When a machinery skate is slung or tipped, its turntable must not lift off the balls that it rests on. A cap on the fixed centre pin prevents this.

- Pin: 39.8 mm across, flat top, tapped M12 on its axis. It doesn't turn.
- Turntable: turns round the pin. Its round pocket is 62 mm across and 10 mm deep. The pocket's floor lies 0.3 mm below the pin's top.
- A bronze bush fills the floor from the pin out to 48 mm diameter; steel begins there.
- Nothing here may stand above the turntable's top.
- Lifting force: the turntable group's weight, about 180 N, with jolts of several times that.
- Outdoor transport, so it must resist rust.
- Yearly need: 300.

The force is small, so room and overlap set the shape. A plain disc turned from C45 bar and zinc plated is enough.

It is 60 mm across. That leaves 1 mm all round in the pocket and reaches 6 mm past the bush, so the cap catches the turntable's steel and not only the bronze.

The disc is 9 mm thick. Resting on the pin, it ends 0.7 mm below the turntable's top. A countersunk M12 screw keeps the head within the disc. Its cone is 6.7 mm deep and leaves 2.3 mm of straight hole below.

The underside is flat. It clamps on the pin alone, and the 0.3 mm beneath it lets the turntable turn freely.

The model, in OpenSCAD:

```openscad
// Cap.

$fn = 180;

LEAD_IN = 0.5;
CAP_D = 60;
CAP_T = 9;
SCREW_HOLE_D = 13.5;  // M12 clearance
SCREW_HEAD_D = 26.9;  // M12 countersunk head

// A washer for a countersunk screw.
module sunk_washer(d, thickness, hole_d, head_d) {
    r = d / 2;
    hole = hole_d / 2;
    head = head_d / 2;
    rotate_extrude()
        polygon([
            [hole, 0],
            [r - LEAD_IN, 0],
            [r, LEAD_IN],
            [r, thickness - LEAD_IN],
            [r - LEAD_IN, thickness],
            [head, thickness],
            [hole, thickness - head + hole]
        ]);
}

sunk_washer(CAP_D, CAP_T, SCREW_HOLE_D, SCREW_HEAD_D);
```
